This is the moving half of the fold in a drone's arm; it joins a carbon tube, 35 mm outside, to the fixed half, and 12,000 are needed a year. Measured along the arm from the pivot, the tube's end lies at 68 mm; the upright 6 mm pivot screw stands 30 mm beside the arm's axis in a fork 21.5 mm wide, and on the side away from it the fixed half's half-round nose, 46.4 mm outside and about 36 to 37 inside, reaches from the fixed half's face at 4 mm to 48 mm. A hand-turned collar with an M44 x 2 thread slides over both halves and wedges on a taper of 0.18 mm in diameter per mm between 30 and 44 mm, and a 41 x 1.5 mm O-ring in its outer end, at 77.5 mm when locked, drags on the outside of the tube socket, so that vibration cannot unscrew it; leads with 16 x 8 mm plugs pass through the middle, and 147 N of lift acts 350 mm out, in wet air up to 40 °C.

Lift bends the joint with 147 x 0.35 = 51 N m. At 12,000 a year, glass-filled nylon can be moulded with knuckle, barrel and tube socket in one piece.

The knuckle is 21.2 mm high, so it fills the fork with little play. Two splayed 3.2 mm webs tie it to the barrel, since a bare eye would bend off. The barrel is cut away where the nose lies, with 0.3 mm to spare at its end, and carries the same taper 0.1 mm smaller, so the collar grips the nose first.

The M44 x 2 thread is cut on the lathe from 52 to 72.5 mm. The tube socket is 41 mm outside and runs to 110 mm. Three ribs stop the tube at 68 mm; it is bonded and held by a 3 mm cross pin. The socket's wall has about 15 MPa at the pin. Knuckle and webs are the highest loaded and need a load test.

The model, in FreeCAD:

```python
"""Outer hinge."""

import math
import FreeCAD as App
import Part
from FreeCAD import Vector

DRAFT = 1  # on mouldings
PIVOT_Y = 30
PIVOT_D = 6
HINGE_FACE = 4
FORK_IN = 10.8
LUG_R = 7
KNUCKLE_WEB, KNUCKLE_WEBS = 3.2, ((-60, 2, 15), (-40, 5, 24))  # bearing, distance from the pivot and length of each
NOSE_TO, NOSE_R, WEDGE_D = 48, 18.6, 46.4
WEDGE_L = 14
WEDGE_TAPER = 0.18
LOCK_D = 44
LOCK_PITCH = 2
LOCK_FROM = 30
LOCK_TO = 75
THREAD_TO = LOCK_TO - 2.5
SOCKET_TO, SOCKET_D = 110, 41
TUBE_PINS = (96, 289)  # the tube's cross pins; only the first goes through this part
TUBE_D = 35
TUBE_FROM = 68

X, Y, Z = Vector(1, 0, 0), Vector(0, 1, 0), Vector(0, 0, 1)


def tan(degrees):
    return math.tan(math.radians(degrees))


def post(d, root, tip, draft=DRAFT):
    """A boss or core pin along z, d across at its tip and wider at its root."""
    h = abs(tip - root)
    return Part.makeCone(d / 2 + h * tan(draft), d / 2, h, Vector(0, 0, root), Vector(0, 0, tip - root))


def bar(length, width, root, tip, draft=DRAFT):
    """A rib or pad standing along z, length by width at its tip and wider at its root."""
    more = abs(tip - root) * tan(draft)
    outlines = []
    for z, extra in ((root, more), (tip, 0)):
        x, y = length / 2 + extra, width / 2 + extra
        corners = [Vector(-x, -y, z), Vector(x, -y, z), Vector(x, y, z), Vector(-x, y, z)]
        outlines.append(Part.makePolygon(corners + corners[:1]))
    return Part.makeLoft(outlines, True, True)


def along_x(d, x0, x1, d_end):
    """A cone along x, d across at x0 and d_end at x1."""
    return Part.makeCone(d / 2, d_end / 2, x1 - x0, Vector(x0, 0, 0), X)


def turned(*profile):
    """A body of revolution about x from (diameter, x) corners."""
    corners = [Vector(x, -d / 2, 0) for d, x in profile]
    return Part.Face(Part.makePolygon(corners + corners[:1])).revolve(Vector(0, 0, 0), X, 360)


def nose_zone(play):
    """The room that the inner half's nose takes out of the barrel."""
    outlines = []
    for x, edge in ((HINGE_FACE - 1, -2), (NOSE_TO + play, -5)):
        corners = [(-30, -30), (edge + 2, -30), (edge, 0), (edge + 2, 30), (-30, 30), (-30, -30)]
        outlines.append(Part.makePolygon([Vector(x, y, z) for y, z in corners]))
    zone = Part.makeLoft(outlines, True, True)
    return zone.cut(along_x(2 * NOSE_R - 1, HINGE_FACE - 2, NOSE_TO + 1, 2 * NOSE_R))


def barrel(start, play=0):
    """The threaded barrel, on whose taper the collar's mouth wedges, and the outside of the tube's socket."""
    wide, narrow = WEDGE_D - play, WEDGE_D - play - WEDGE_TAPER * WEDGE_L
    neck = LOCK_D - 1.3 * LOCK_PITCH
    return turned(
        (0, start),
        (wide, start),
        (wide, LOCK_FROM),
        (narrow, LOCK_FROM + WEDGE_L),
        (narrow, NOSE_TO),
        (neck, NOSE_TO),
        (neck, NOSE_TO + 2 * LOCK_PITCH),
        (LOCK_D, NOSE_TO + 2 * LOCK_PITCH),
        (LOCK_D, THREAD_TO - 1.2),
        (LOCK_D - 2 * 1.2, THREAD_TO),
        (SOCKET_D, THREAD_TO),
        (SOCKET_D, SOCKET_TO - 1),
        (SOCKET_D - 2, SOCKET_TO),
        (0, SOCKET_TO),
    )


def outer_hinge_cores():
    """The cable way from the hinge's face, and the tube's socket with three ribs that stop the tube."""
    floor = NOSE_TO + 3
    socket = along_x(TUBE_D, floor, SOCKET_TO, TUBE_D + 1.1)
    for turn in (0, 120, 240):
        rib = bar(3, 2, floor, TUBE_FROM).rotated(Vector(0, 0, 0), Y, 90)
        socket = socket.cut(rib.translated(Vector(0, 0, TUBE_D / 2)).rotated(Vector(0, 0, 0), X, turn))
    upper = Part.makeBox(60, 30, 60, Vector(-5, 0, -30))
    upper = upper.rotated(Vector(0, 0, 0), Z, DRAFT).translated(Vector(HINGE_FACE, 0.5, 0))
    wide = along_x(37, HINGE_FACE, floor, 36).common(upper)
    return along_x(29.6, HINGE_FACE, floor, 28.6).fuse(wide), socket


def outer_hinge_body():
    """Knuckle, threaded barrel with a rebate for the nose, and socket for the folding tube."""
    start, half = HINGE_FACE + 0.3, FORK_IN - 0.2
    pivot = Vector(0, PIVOT_Y, 0)
    knuckle = []
    for s in (-1, 1):
        knuckle.append(post(2 * LUG_R - 0.6, 0, s * half).translated(pivot))
        for bearing, aside, length in KNUCKLE_WEBS:  # two splayed webs box the knuckle to the barrel
            web = bar(length, KNUCKLE_WEB, 0, s * half).translated(Vector(length / 2, aside, 0))
            knuckle.append(web.rotated(Vector(0, 0, 0), Z, bearing).translated(pivot))
    hinge = barrel(start, 0.1).multiFuse(knuckle).removeSplitter()
    hinge = hinge.cut(nose_zone(0.3))
    for core in outer_hinge_cores():
        hinge = hinge.cut(core)
    return hinge


hinge = outer_hinge_body()
hinge = hinge.cut(Part.makeCylinder((PIVOT_D + 0.1) / 2, 60, Vector(0, PIVOT_Y, -30)))
hinge = hinge.cut(Part.makeCylinder(1.5, 60, Vector(TUBE_PINS[0], 0, -30)))

result = hinge.removeSplitter()
Part.show(result)
```
